Staff lift a dirty-water tank out of a robot by a swinging carrying handle. Full, it weighs about 12 kg.

- The handle turns on two 8 mm sleeves on one axis. They stand out of ears whose outer faces are 282 mm apart. Each sleeve leaves 4.5 mm outside the ear for the handle and its play.
- Folded forward, it lies under a lid. There the free height is 9 mm, from 4 mm below the axis to 5 mm above it.
- Beside the ears there is more room: 11 mm below the axis and 10 mm above.
- Raised, it must leave at least 80 mm for a hand above the tank's cover, which lies 4 mm below the axis.
- It is splashed with dirty water and disinfectant.
- 2,000 a year, one on each tank.

Only 9 mm of height under the lid limits the section, so I bend the handle from 8 mm round rod. Stainless 304 stands the dirty water without a coating that hands would wear off.

The load is 12 × 9.81 = 118 N. Taken at one point in the middle of the 287 mm span, with free corners, it bends the rod by 118 × 287 / 4 = 8.5 N m. The section modulus is 50 mm³, so the stress is about 170 MPa, below the yield of about 205. A hand spreads the load and lowers it.

The crossbar lies 100 mm from the axis, which leaves 100 mm above the cover. Corners have a 30 mm radius.

The ends are pressed flat, 3.2 mm thick and 15.7 mm wide. That leaves metal round an 8.2 mm hole, fits the 4.5 mm on the sleeve, and stays inside the taller room beside the ears.

The part in CadQuery (millimetres):

```python
"""Bail, drawn folded forward, toward -y. Its axis runs along x at y = 92, z = 680, and x = 0 is its middle."""

import math
import cadquery as cq

BIN_Y0 = 18
BIN_Y1 = 166
BAIL_X, BAIL_AXIS, BAIL_D, BAIL_REACH, BAIL_R = 143.4, ((BIN_Y0 + BIN_Y1) / 2, 680), 8, 100, 30
BAIL_FLAT = 24
BAIL_EYE = 7.5
BAIL_HOLE = 8.2


def outline(at, width, height, r):
    """A closed rectangle of lines and corner arcs across y, centred on a point."""
    u, v = width / 2, height / 2
    m = r * (1 - math.sqrt(0.5))
    return (
        cq.Workplane("XZ", origin=at)
        .moveTo(-u, -v + r)
        .threePointArc((-u + m, -v + m), (-u + r, -v))
        .lineTo(u - r, -v)
        .threePointArc((u - m, -v + m), (u, -v + r))
        .lineTo(u, v - r)
        .threePointArc((u - m, v - m), (u - r, v))
        .lineTo(-u + r, v)
        .threePointArc((-u + m, v - m), (-u, v - r))
        .close()
    )


(y, z), d = BAIL_AXIS, BAIL_D
flat_to = y + BAIL_EYE - BAIL_FLAT
round_from = flat_to - 1.2 * d

# folds forward under the lid
path = (
    cq.Workplane("XY", origin=(0, 0, z))
    .moveTo(-BAIL_X, round_from)
    .lineTo(-BAIL_X, y - BAIL_REACH + BAIL_R)
    .tangentArcPoint((BAIL_R, -BAIL_R))
    .lineTo(BAIL_X - BAIL_R, y - BAIL_REACH)
    .tangentArcPoint((BAIL_R, BAIL_R))
    .lineTo(BAIL_X, round_from)
)
bail = cq.Workplane("XZ", origin=(-BAIL_X, round_from, z)).circle(d / 2).sweep(path)

for x in (-BAIL_X, BAIL_X):  # its ends are pressed flat
    flat = outline((x, y + BAIL_EYE, z), 0.4 * d, 1.96 * d, 0.1).extrude(BAIL_FLAT)
    neck = cq.Solid.makeLoft(
        [
            outline((x, flat_to, z), 0.4 * d, 1.96 * d, 0.1).val(),
            outline((x, round_from, z), d, d, d / 2 - 0.01).val(),
        ],
        True,
    )
    bail = bail.union(flat).union(cq.Workplane(obj=neck))

bail = bail.cut(
    cq.Workplane("YZ", origin=(-BAIL_X - d, y, z)).circle(BAIL_HOLE / 2).extrude(2 * (BAIL_X + d))
)

result = bail
```
